Between a wooden robot's two arms lies a tray that holds a coin on two contact plates.

Datum: the middle of the joints with the arms; x sideways, y to the rear.

- Arms: inner faces at x = ±31.25, 2.5 thick, each with a slot 9.2 long and 2.7 high, centred on y = 0. The tray must hold both arms without glue.
- Contact plates: two, 20 × 20 × 0.4, side by side with a 1.5 gap, centred on y = 3.5. They have 2.4 mm holes at 5 mm pitch.
- A coin guide lies on the plates' front part. Two 2.3 mm screws at (±18.25, -4) clamp guide and plates.
- The coin, up to 24.3 across, slides off to the rear when the tray tilts 40 degrees.
- A finger presses the middle with 20 N.
- Make 30,000 a year, for indoor use.

The tray insulates the two plates from each other and ties the arms together, so plywood suits it. It is 2.5 mm thick and laser cut.

Its width is that of the plates with their gap, 41.5 mm. The rear edge lies at y = 13.7, just behind the plates, so a coin leaves it without a step up. The front edge is bowed. A finger's 20 N over the 62.5 mm between the arms gives 20 × 62.5 / 4 = 312 N mm, or about 10 MPa across the middle.

Necks 13 mm wide reach out to the arms. Their tabs are 9.28 mm wide, 0.08 more than the slots, and two slits 5.3 mm long split each tab so that its sides spring in and grip. Four 1.8 mm pilots lie under holes of the plates, and the front two take the guide's screws.

CAD program (FreeCAD, mm):

```python
"""Tray."""

import FreeCAD as App
import Part
from FreeCAD import Vector

PLY = 2.5  # basswood craft plywood; the arms are birch
FINGER = 2.4
SLIT = 0.4  # two passes of the beam wide
PILOT = 1.8
LEAD_IN = 0.3
DECK_R = 1.5
ARM_X = 31.25
ARM_OUT = ARM_X + PLY
TRAY_TAB = 9.2
TRAY_NECK = 13
TRAY_SLIT = 5.3
TRAY_GRIP = 0.08  # the split tabs are so much wider than their slots
PLATE = 20
PLATE_PITCH = 5
PLATE_GAP = 1.5
PLATE_X, PLATE_Y = (PLATE + PLATE_GAP) / 2, 3.5
TRAY_W = 2 * PLATE + PLATE_GAP
TRAY_REAR, TRAY_FRONT, TRAY_BOW = 13.7, -14.5, 2.3
GUIDE_SCREW = (PLATE_X + 1.5 * PLATE_PITCH, PLATE_Y - 1.5 * PLATE_PITCH)


def outline(*points):
    """A polygon."""
    corners = [Vector(x, y, 0) for x, y in points]
    return Part.Face(Part.makePolygon(corners + corners[:1]))


def edge(x, y, facing):
    """A place on a panel's edge, with its Y pointing out of the panel."""
    angle = {"up": 0, "left": 90, "down": 180, "right": -90}[facing]
    return App.Placement(Vector(x, y, 0), App.Rotation(Vector(0, 0, 1), angle))


def tab(width):
    """A tab with lead-in corners."""
    half = width / 2
    return outline((-half, 0), (half, 0), (half, PLY - LEAD_IN), (half - LEAD_IN, PLY), (LEAD_IN - half, PLY), (-half, PLY - LEAD_IN))


def bowed(rear, front, bow):
    """Plan of the tray and of the coin guide."""
    half = TRAY_W / 2
    sides = Part.makePolygon([Vector(half, front, 0), Vector(half, rear, 0), Vector(-half, rear, 0), Vector(-half, front, 0)])
    arc = Part.Arc(Vector(-half, front, 0), Vector(0, front - bow, 0), Vector(half, front, 0)).toShape()
    return Part.Face(Part.Wire(sides.Edges + [arc]))


up = Vector(0, 0, PLY)

deck = bowed(TRAY_REAR, TRAY_FRONT, TRAY_BOW).extrude(up)
deck = deck.makeFillet(DECK_R, [e for e in deck.Edges if e.BoundBox.ZLength > PLY / 2])

neck = Part.makeBox(2 * ARM_X, TRAY_NECK, PLY, Vector(-ARM_X, -TRAY_NECK / 2, 0))
tabs = [
    tab(TRAY_TAB + TRAY_GRIP).extrude(up).transformed(place.toMatrix())
    for place in (edge(ARM_X, 0, "right"), edge(-ARM_X, 0, "left"))
]
tray = deck.multiFuse([neck] + tabs).removeSplitter()

cuts = []
for x in (-ARM_OUT, ARM_OUT - TRAY_SLIT):
    for y in (-(TRAY_TAB / 2 - FINGER), TRAY_TAB / 2 - FINGER):
        cuts.append(Part.makeBox(TRAY_SLIT, SLIT, PLY, Vector(x, y - SLIT / 2, 0)))
for x in (-GUIDE_SCREW[0], GUIDE_SCREW[0]):
    for y in (GUIDE_SCREW[1], GUIDE_SCREW[1] + 3 * PLATE_PITCH):
        cuts.append(Part.makeCylinder(PILOT / 2, PLY, Vector(x, y, 0)))

result = tray.cut(cuts)
Part.show(result)
```
